The load deck of a 500 kg vehicle rests on two long members, one on each side; this note covers that member.

With x from the vehicle's middle, it is held from below by uprights at x = ±400 and caster posts at x = ±700, all 40 mm square, with their heads 300 mm above the ground. The deck's underside is at 340. Small brackets, up to 10 mm thick, are welded to its inner side to hold the deck and a battery strap.

Allow 3 kN on each member, which may all stand at the middle. It should not sag by more than 2 mm there. Indoor use; 240 a year.

The worst place is the middle of the 800 mm between the uprights. Treated as simply supported, the member sees 3,000 x 800 / 4 = 600 N m.

The height is settled at 40 mm by posts and deck, so the wall is the free choice. S235 square tube, 40 x 40 x 3, has a section modulus of about 4,860 mm³: 123 MPa and 1.6 mm of sag. A 2 mm wall would give 173 MPa and 2.2 mm, which misses the limit.

One piece runs the full 1,440 mm, to the outer faces of the caster posts, so there is no joint in the loaded span. It is sawn square and has no holes. The brackets are welded to its flat inner side, and the open ends let the air out.

The model, in build123d:

```python
"""Top rail. The origin is the middle of the tube, 320 mm above the ground."""

from build123d import *

TUBE = 40
TUBE_R = 4
RAIL_WALL = 3
DRIVE_X = 550
BEARER_SPAN = 300
OUTER_X = DRIVE_X + BEARER_SPAN / 2


def tube(side, wall, length, r=TUBE_R):
    """Square tube along x."""
    with BuildSketch(Plane.YZ) as section:
        RectangleRounded(side, side, r)
        RectangleRounded(side - 2 * wall, side - 2 * wall, r - wall, mode=Mode.SUBTRACT)
    extrude(section.sketch, length / 2, both=True)


with BuildPart() as p:
    tube(TUBE, RAIL_WALL, 2 * OUTER_X + TUBE)

result = p.part
```
